- Datum: module underside z = 0, centre plane y = 0, end of base x = 0. An end plate closes x = 0.
- Carries the free end of a ball screw, one end of a top cover and two end-stop bumpers. 600 a year.
- Bearing 35 × 11 on the axis z = 41.5, from x = 5.5 to 16.5. It must be able to move 1 mm inward as temperatures change. The 20 mm screw passes on inward.
- Base: seats at z = 26 between shoulders at y = ±48.5, and a trough ±31 wide between them, down to z = 6. M6 screws come up at x = 15, y = ±41. Rails begin at x = 31.
- Cover: rests at z = 71.5; M4 threads in its ribs at y = ±26.25, z = 67, starting at x = 20.
- Bumpers: seats at x = 20, y = ±21, z = 53.5, each held by an M3 screw and pushing outward with up to 2.7 kN.

The bearing's centre must agree with the base's seats and shoulders. Feet and bore are therefore milled in one set-up, from 6061-T6 flat bar, and anodised.

The block runs from x = 1 to 20. Its feet fit between both shoulders with 0.04 mm of play, so it slides lengthwise to suit the cover and is then tightened from below. A belly reaches down into the trough and leaves 6 mm of metal under the bore.

The bore is 35 H7 and 17 deep. That leaves the bearing 1.5 mm to move inward before it meets the shoulder round the 30 mm hole.

The bumpers push 27.5 mm above the feet and try to tip the block over its outer edge. The screws stand 14 mm from that edge, so each takes 5400 × 27.5 / 14 / 2 = 5.3 kN. The feet are 12 thick to give these threads depth.

A 5 mm rebate at the top hides the heads of the cover's screws behind the end plate.

The model, in CadQuery:

```python
"""Far bearing housing. Stands on the rail seats between their shoulders; the bearing floats in its bore.

Here x = 0 is the block's outer face, 1 mm in from the end of the base; y and z are the module's.
"""

import math
import cadquery as cq

AXIS_Z = 41.5  # height of the screw
EASE = 0.5  # lead-in chamfer of the bore and the feet
PITCH = {3: 0.5, 4: 0.7, 5: 0.8, 6: 1}
CLEAR = {3: 3.4, 4: 4.5, 5: 5.5, 6: 6.6}
DRILL_POINT = 140
SEAT_Z = 26  # rail seats
RAIL_Y = 41
RAIL_W = 15
SHOULDER_Y = RAIL_Y + RAIL_W / 2
GROOVE_Y = (21, 31.5)
RIB_Y = sum(GROOVE_Y) / 2
COVER_HOLES = [(s * RIB_Y, 67) for s in (1, -1)]  # the cover is screwed from its ends, with M4 at the far one
FAR_SHOULDER_X = 16.5
FAR_D = 35
FAR_X, FAR_T = 1, 19
FAR_BODY_Y, FAR_TOP, FAR_FOOT_T, FAR_BELLY_Y, FAR_BELLY_Z = 32, 71.5, 12, 24, 18
FAR_INSIDE_R, FAR_CORNER_R = 4.5, 2
FAR_REBATE, FAR_REBATE_Z = 5, 62.5  # room for the heads of the cover screws
FAR_SIDE_PLAY = 0.04
FAR_FOOT_Y = SHOULDER_Y - FAR_SIDE_PLAY / 2
FAR_SCREW_X = 15
FAR_FLOAT, FAR_THROUGH_D = 1.5, 30  # the bearing follows the screw's length, and its growth with heat
FAR_BORE_DEPTH = FAR_SHOULDER_X + FAR_FLOAT - FAR_X
FAR_STOP_Y = 21
FAR_STOP_Z = 53.5
BUMPER_THREAD = 9


def both_sides(half):
    """The whole of an outline that is given from the centre plane round to the centre plane."""
    return half + [(-y, z) for y, z in half[::-1] if y]


def corners(body, points):
    """The body's edges along x at these points (y, z) and at their mirror images."""
    return body.edges("|X").filter(
        lambda e: any(math.dist((abs(e.Center().y), e.Center().z), p) < 0.001 for p in points)
    )


def drill_depth(d, thread):
    return thread + 3 * PITCH[d]


def point_length(d):
    return d / 2 / math.tan(math.radians(DRILL_POINT / 2))


def tapped(d, thread):
    """The room of a blind tapped hole under z = 0: thread, core hole and drill point."""
    core, deep = d - PITCH[d], drill_depth(d, thread)
    return (
        cq.Workplane("XZ")
        .polyline([(0, 0), (0, -deep - point_length(core)), (core / 2, -deep), (core / 2, -thread), (d / 2, -thread), (d / 2, 0)])
        .close()
        .revolve(360, (0, 0), (0, 1))
    )


def far_housing_block():
    foot = SEAT_Z + FAR_FOOT_T
    block = (
        cq.Workplane("YZ")
        .polyline(both_sides([(FAR_BELLY_Y, FAR_BELLY_Z), (FAR_BELLY_Y, SEAT_Z), (FAR_FOOT_Y, SEAT_Z), (FAR_FOOT_Y, foot), (FAR_BODY_Y, foot), (FAR_BODY_Y, FAR_TOP)]))
        .close()
        .extrude(FAR_T)
    )
    block = corners(block, [(FAR_BELLY_Y, SEAT_Z), (FAR_BODY_Y, foot)]).fillet(FAR_INSIDE_R)
    block = corners(block, [(FAR_BELLY_Y, FAR_BELLY_Z), (FAR_FOOT_Y, foot), (FAR_BODY_Y, FAR_TOP)]).fillet(FAR_CORNER_R)
    return corners(block, [(FAR_FOOT_Y, SEAT_Z)]).chamfer(EASE)


housing = (
    far_housing_block()
    .copyWorkplane(cq.Workplane("ZY", origin=(0, 0, AXIS_Z)))
    .cboreHole(FAR_THROUGH_D, FAR_D, FAR_BORE_DEPTH)
    .faces("<X")
    .edges(cq.selectors.RadiusNthSelector(-1))
    .chamfer(EASE)
)
housing = housing.cut(
    cq.Workplane(origin=(0, 0, FAR_REBATE_Z)).box(FAR_REBATE, 2 * FAR_BODY_Y, FAR_TOP, centered=(False, True, False))
)
housing = (
    housing.copyWorkplane(cq.Workplane("YZ", origin=(FAR_T, 0, 0)))
    .pushPoints(COVER_HOLES)
    .hole(CLEAR[4])
)
stop_hole = tapped(3, BUMPER_THREAD).rotate((0, 0, 0), (0, 1, 0), 90)
for s in (1, -1):
    housing = housing.cut(stop_hole.translate((FAR_T, s * FAR_STOP_Y, FAR_STOP_Z)))
housing = (
    housing.copyWorkplane(cq.Workplane("XY", origin=(0, 0, FAR_TOP)))
    .pushPoints([(FAR_SCREW_X - FAR_X, s * RAIL_Y) for s in (1, -1)])  # tapped through the feet
    .hole(6)
)

result = housing
```
